Behind the wooden lattice of an indoor screen panel lies a layer that softens the light and hides what is behind it. It is glued to the lattice's flat back, which measures 337 × 1625 mm and has cells of 43 × 103. The lattice's edges then slide into a frame groove, whose opening is 323 × 1611 mm; beside the wood, the groove leaves 0.9 mm for this layer, its glue and paint. The layer must not catch as it goes in, and no edge of it may show. It carries only draughts and the touch of a hand, in a cheap product that needs 80,000 a year.

White polyester nonwoven of 80 g/m² suits this: it scatters light, and 0.5 mm of it leaves 0.4 mm of the groove's spare width for glue and paint. A piece weighs 0.333 × 1.621 × 80 = 43 g.

The size follows from the two edges that it must stay between. At 333 × 1621 mm it ends 2 mm inside the lattice's edge all round, so the wood enters the groove first and the cloth does not catch. It still reaches 5 mm past the visible opening, which hides the raw edge without a hem.

It is cut from the roll on a cutting table, since it is too long for most steel-rule die presses. The outline is a plain rectangle with 1 mm corner radii.

CAD program (CadQuery, mm):

```python
"""Sheet."""

import cadquery as cq

COLUMNS, ROWS = 6, 14
CELL_W, CELL_H, BAR = 43, 103, 13
OPEN_W = COLUMNS * (CELL_W + BAR) - BAR
OPEN_H = ROWS * (CELL_H + BAR) - BAR
SHEET_T = 0.5
BORDER = 7  # the strips round the lattice, inside the groove
INFILL_W, INFILL_H = OPEN_W + 2 * BORDER, OPEN_H + 2 * BORDER
SHEET_INSET, SHEET_R = 2, 1  # the wood enters the groove ahead of the cloth
SHEET_W, SHEET_H = INFILL_W - 2 * SHEET_INSET, INFILL_H - 2 * SHEET_INSET

result = (
    cq.Workplane("XY")
    .rect(SHEET_H, SHEET_W)
    .extrude(SHEET_T)
    .edges("|Z")
    .fillet(SHEET_R)
)
```
